Hoses arrive at a moving carriage in a conduit and leave in a cable chain. One bracket must hold the ends of both.

Datum: the top of the carriage's pad, at the front one of its two M6 threads; the other is 18 mm behind. x is positive to the right.

- Chain: its fixed end is 32 mm wide, centred 36 mm behind the datum. Its back lies in the plane x = -63.5, with M4 threads 36 and 52 mm above the pad.
- Conduit: 34.5 mm over its ribs, comes down at x = -96, 41 mm behind, and is held 180 mm above the pad by a split collar with M3 screws on a 34 mm square.
- A clip for four tubes takes an M4 screw, 51.5 mm behind and 18 mm up, on the chain's wall.

Setters will lean on it: allow 150 N sideways at the top. The carriage starts and stops sharply. 400 a year.

A wall for the chain, a foot for the pad and a shelf for the conduit are three flat faces, so one laser-cut sheet with bends does it, and no weld is needed.

The hand's push decides material and width. It bends the wall just above the foot, about 174 mm below the shelf. There the wall widens to 59 mm, so the stress is 150 × 174 / (59 × 3² / 6) = 295 MPa in 3 mm sheet. Ordinary drawing steel would yield; S355 does not.

Higher up the wall narrows to 42 mm, and a lip folded along its front edge stiffens it. The lip runs 3 mm beside the chain. It ends level with the top of the shelf and its corners are rounded to 3 mm, as a setter's hand comes down just there. A square-cornered tongue that stood 24 mm above the shelf, 5 mm wide at its tip, could hurt the hand. A push on its tip would also raise the stress above the foot to 150 × 198 / (59 × 3² / 6) = 336 MPa, close to the 355 MPa at which S355 yields; with the lip level, it stays at 295 MPa.

The shelf turns outward, away from the chain. Its 36 mm hole lets the conduit's ribs through, and four M3 threads hold the collar under it. All bends have an inside radius of 3 mm.

The part in OpenSCAD (millimetres):

```openscad
// Chain bracket.

$fn = 96;

CLEAR_4 = 4.5;
CLEAR_6 = 6.6;
SWING_Z = 565;
CARRIAGE_Y = -321;
PAD_Z = 47;
PAD_SCREWS = [[-82, 85], [-82, 103]];
WALL_CLIP = [15.5, 18];
CHAIN_X = -75;
CHAIN_Y = -200;
CHAIN_R = 58;
CHAIN_H = 25;
CHAIN_W = 32;
CHAIN_FIXED_SCREWS = [648, 664];
CONDUIT_END = [-178, -195, 792];
SHELF_HOLE = 36;
COLLAR_SCREWS = 34;
SIDES = [-1, 1];
eps = 0.01;

function grid(across, along) = [for (a = SIDES, b = SIDES) [a * across / 2, b * along / 2]];

function unit(v) = v / norm(v);

function arc(r, from, to, n) = [for (k = [0:n]) let (a = from + (to - from) * k / n) r * [cos(a), sin(a)]];

// The points of a corner p between the directions a and b, rounded by r.
function rounded(p, a, b, r) =
    r == 0 ? [p] :
    let (
        half = acos(max(-1, min(1, a * b))) / 2,
        centre = p + unit(a + b) * r / sin(half),
        start = p + a * r / tan(half) - centre,
        from = atan2(start[1], start[0]),
        sweep = 180 - 2 * half
    )
    [for (q = arc(r, from, from + sign(cross(-a, b)) * sweep, ceil(sweep / 360 * $fn))) centre + q];

// A sketch through corners [u, v] or [u, v, radius].
module outline(corners) {
    n = len(corners);
    points = [for (c = corners) [c[0], c[1]]];
    polygon([
        for (k = [0:n - 1])
            let (p = points[k], r = len(corners[k]) > 2 ? corners[k][2] : 0)
            each rounded(p, unit(points[(k + n - 1) % n] - p), unit(points[(k + 1) % n] - p), r)
    ]);
}

// A flat leaf with round holes [u, v, diameter].
module leaf(corners, t, rounds = []) {
    linear_extrude(t)
        difference() {
            outline(corners);
            for (h = rounds)
                translate([h[0], h[1]])
                    circle(d = h[2]);
        }
}

// A quarter bend about the origin, with ends that run into the leaves.
module bend(t, r, length) {
    linear_extrude(length)
        polygon(concat(
            [[-r - t, eps]],
            arc(r + t, 180, 270, $fn / 4),
            [[eps, -r - t], [eps, -r]],
            arc(r, 270, 180, $fn / 4),
            [[-r, eps]]
        ));
}

BRACKET_Z = SWING_Z + PAD_Z;
BRACKET_T = 3;
CHAIN_WALL = CHAIN_X - CHAIN_R - CHAIN_H / 2 - BRACKET_T;  // outer face of the chain bracket

// x runs to the rear, y up the wall that the chain lies on, and z to the right; the origin is on the wall's outer face, 80 above the brief's datum, 36 behind it and 66.5 to its left.
t = BRACKET_T;
r = BRACKET_T;
low = -80;
top = low + CONDUIT_END[2] - BRACKET_Z;
front = -CHAIN_W / 2 - r - t;
heel = 45;  // the wide heel bears a hand's push at the top
edge = front + r + t + 2;

function shelf(s) = t - s;

module wall() {
    leaf(
        [[heel, low + r + t], [heel, low + 16, 5], [20, low + 50, 10], [20, top - r - t],
         [edge, top - r - t], [edge, top - 10], [front + r + t, top - 10],
         [front + r + t, low + 10], [edge, low + 10], [edge, low + r + t]],
        t,
        concat(
            [for (z = CHAIN_FIXED_SCREWS) [0, low + z - BRACKET_Z, CLEAR_4]],
            [[WALL_CLIP[0], low + WALL_CLIP[1], 4]]
        )
    );
}

module base_flange() {
    translate([0, low + t, 0])
        rotate([90, 0, 0])
            leaf(
                [[heel, r + t], [heel, 84, 3], [-45, 84, 3], [-45, 9], [edge, 9], [edge, r + t]],
                t,
                [for (s = PAD_SCREWS) [CARRIAGE_Y + s[1] - CHAIN_Y, s[0] - CHAIN_WALL, CLEAR_6]]
            );
    translate([edge, low + r + t, r + t])
        rotate([90, 0, 90])
            bend(t, r, heel - edge);
}

module shelf_flange() {
    u = CONDUIT_END[1] - CHAIN_Y;
    v = shelf(CHAIN_WALL + t - CONDUIT_END[0]);
    translate([0, top, 0])
        rotate([90, 0, 0])
            leaf(
                [[20, -r], [20, shelf(9)], [28, shelf(9)], [28, shelf(58), 3],
                 [-17, shelf(58), 3], [-17, shelf(9)], [edge, shelf(9)], [edge, -r]],
                t,
                concat(
                    [[u, v, SHELF_HOLE]],
                    [for (g = grid(COLLAR_SCREWS, COLLAR_SCREWS)) [u + g[0], v + g[1], 3]]
                )
            );
    translate([edge, top - r - t, -r])
        rotate([90, 0, 90])
            rotate(180)
                bend(t, r, 20 - edge);
}

// the lip ends level with the shelf, where hands lean
module lip_flange() {
    translate([front, 0, 0])
        rotate([90, 0, 90])
            leaf(
                [[low + 10, r + t], [top - 10, r + t], [top - 10, 8], [top, 8, 3],
                 [top, 20, 3], [top - 14, 24, 3], [low + 10, 24, 3]],
                t
            );
    translate([front + r + t, top - 10, r + t])
        rotate([90, 0, 0])
            bend(t, r, top - low - 20);
}

union() {
    wall();
    lip_flange();
    base_flange();
    shelf_flange();
}
```
